A crawler chain is made of pairs of side links, and this is the outboard one, 10,320 a year. Measured outward from the chain's middle, it grips a bushing of 22.55 mm diameter between 12 and 21 mm and, 72 mm further along, a pin of 14.55 mm between 21.6 and 31 mm, where it overlaps the next link's bushing end; bushing and pin are both pressed in from outboard. A steel shoe is welded on 22 mm below the line of the pins, and rollers run along the opposite edge, 20 mm above that line. In mud and grit it takes a pull of 5.8 kN, and 4.5 kN from a roller.

One end lies inside the next link and the other outside, so the link is cranked between its two eyes. With more than ten thousand a year, forging gives that crank and the foot in one go. C45 suits it, because the running edge can be hardened afterwards. For the weld to the shoe it must be preheated to some 250 °C, though, or it may crack beside the bead.

The eyes are 40 mm high. The bushing's eye is the weakest section: 17.5 × 9 mm carries 5.8 kN at about 37 MPa of plain tension. The crank also sets the pull over by 9.8 mm, from the middle of one eye to that of the other, which bends the link with 57 N m. Even if this eye took all of it, that would add about 240 MPa; the 277 MPa in all stays below the 340 MPa at which normalised C45 yields. Around the pin a raised boss brings the thickness to 9.4 mm.

Only working faces are machined: the running edge, the 37 mm foot for the shoe, and the inner face beside the next link, which keeps 0.6 mm of play. The eyes are reamed to 22.5 and 14.5 mm, 0.05 mm under bushing and pin, with 0.5 mm lead-ins on their outer sides, where the parts enter. A 24 × 12 mm window between the eyes saves some weight.

CAD program (CadQuery, mm):

```python
"""Right link. The outboard link: pin and bushing enter it from its outer side.

The origin lies on the bushing's axis, 21 mm outboard of the chain's middle. The link is built with z outward; the mirror at the end turns z inboard.
"""

from math import radians, tan
import cadquery as cq

LEAD_IN = 0.5
PITCH = 72
EYE_R = 20  # also the height of the rail above the pins
FOOT_DROP, FOOT_LENGTH = 22, 34
LEAF = 9
OUTER_LEAF = 10
LEAF_GAP = 0.6  # end play of a joint, each way; the broad faces of the eyes take the side thrust
CRANK_START, CRANK_END = 22, 50.5
BOSS_D, BOSS_HEIGHT, LINK_STOCK = 30, 1.5, 1.4
WINDOW = (24, 12)
DRAFT, FORGE_R, FORGE_FILLET = 5, 1.5, 3
PIN_D = 14
EYE_STEP = 0.5  # the outboard eyes are so much wider: pin and bushing pass through them freely, and grip only over the last 10 mm
BUSH_D = 22


def link_forging():
    """An offset link as it leaves the dies, parted at z = 0: x from bushing to pin, y toward the rail, z outward."""
    web, foot, inner = OUTER_LEAF - BOSS_HEIGHT, -FOOT_DROP - LINK_STOCK, LEAF_GAP - LINK_STOCK
    heel, toe = (PITCH - FOOT_LENGTH) / 2, (PITCH + FOOT_LENGTH) / 2
    step = -EYE_R - foot
    outline = (
        cq.Sketch()
        .polygon([
            (-EYE_R, -EYE_R), (heel - step, -EYE_R), (heel, foot), (toe, foot), (toe + step, -EYE_R),
            (PITCH + EYE_R, -EYE_R), (PITCH + EYE_R, EYE_R + LINK_STOCK), (-EYE_R, EYE_R + LINK_STOCK), (-EYE_R, -EYE_R),
        ])
        .vertices("<X or >X")
        .fillet(EYE_R)
        .reset()
        .vertices(cq.selectors.BoxSelector((heel - step - 1, foot - 1, -1), (toe + step + 1, -EYE_R + 1, 1)))
        .fillet(FORGE_FILLET + 1)
        .reset()
    )
    link = (
        cq.Workplane("XY")
        .placeSketch(outline)
        .extrude(web, taper=DRAFT)
        .union(cq.Workplane("XY").placeSketch(outline).extrude(-LEAF, taper=DRAFT))
        .faces("<Z or >Z")
        .edges()
        .fillet(FORGE_R)
    )
    for height in (web, -LEAF):
        spread = 2 * abs(height) * tan(radians(DRAFT))
        window = (
            cq.Workplane("XY", origin=(PITCH / 2, 0, 0))
            .slot2D(*WINDOW)
            .workplane(offset=height)
            .slot2D(WINDOW[0] + spread, WINDOW[1] + spread)
            .loft(ruled=True)
        )
        link = link.cut(window)
    crank = (  # the crank from the inner to the outer eye
        cq.Workplane("XZ")
        .polyline([
            (-PITCH, -2 * LEAF), (2 * CRANK_START - CRANK_END, -2 * LEAF), (CRANK_END, inner), (2 * PITCH, inner), (2 * PITCH, 2 * web),
            (PITCH + CRANK_END - 2 * CRANK_START, 2 * web), (PITCH - CRANK_END, 0), (-PITCH, 0),
        ])
        .close()
        .extrude(PITCH, both=True)
    )
    boss = (
        cq.Workplane("XY", origin=(PITCH, 0, web))
        .circle(BOSS_D / 2 + BOSS_HEIGHT)
        .extrude(BOSS_HEIGHT, taper=45)
    )
    return link.intersect(crank).union(boss)


def machined_link(wider, mouths):
    """The forging with rail, foot and inner face milled, and its eyes reamed. mouths: the origins of their lead-ins."""
    # rail, and foot, welded to the shoe
    milled = cq.Workplane("XY", origin=(PITCH / 2, (EYE_R - FOOT_DROP) / 2, 0)).box(4 * PITCH, EYE_R + FOOT_DROP, 4 * LEAF)
    inner_face = (
        cq.Workplane("XY", origin=(CRANK_END, 0, LEAF_GAP - LEAF))
        .box(PITCH, PITCH, LEAF, centered=(False, True, False))
    )
    link = link_forging().intersect(milled).cut(inner_face)
    for d, mouth in zip((BUSH_D + wider, PIN_D + wider), mouths):
        link = (
            link.copyWorkplane(cq.Workplane("XY", origin=mouth))
            .cskHole(d, d + 2 * LEAD_IN, 90, depth=2 * LEAF)
        )
    return link


left_hand = machined_link(EYE_STEP, [(0, 0, 0), (PITCH, 0, OUTER_LEAF)])

result = left_hand.mirror("XY")
```
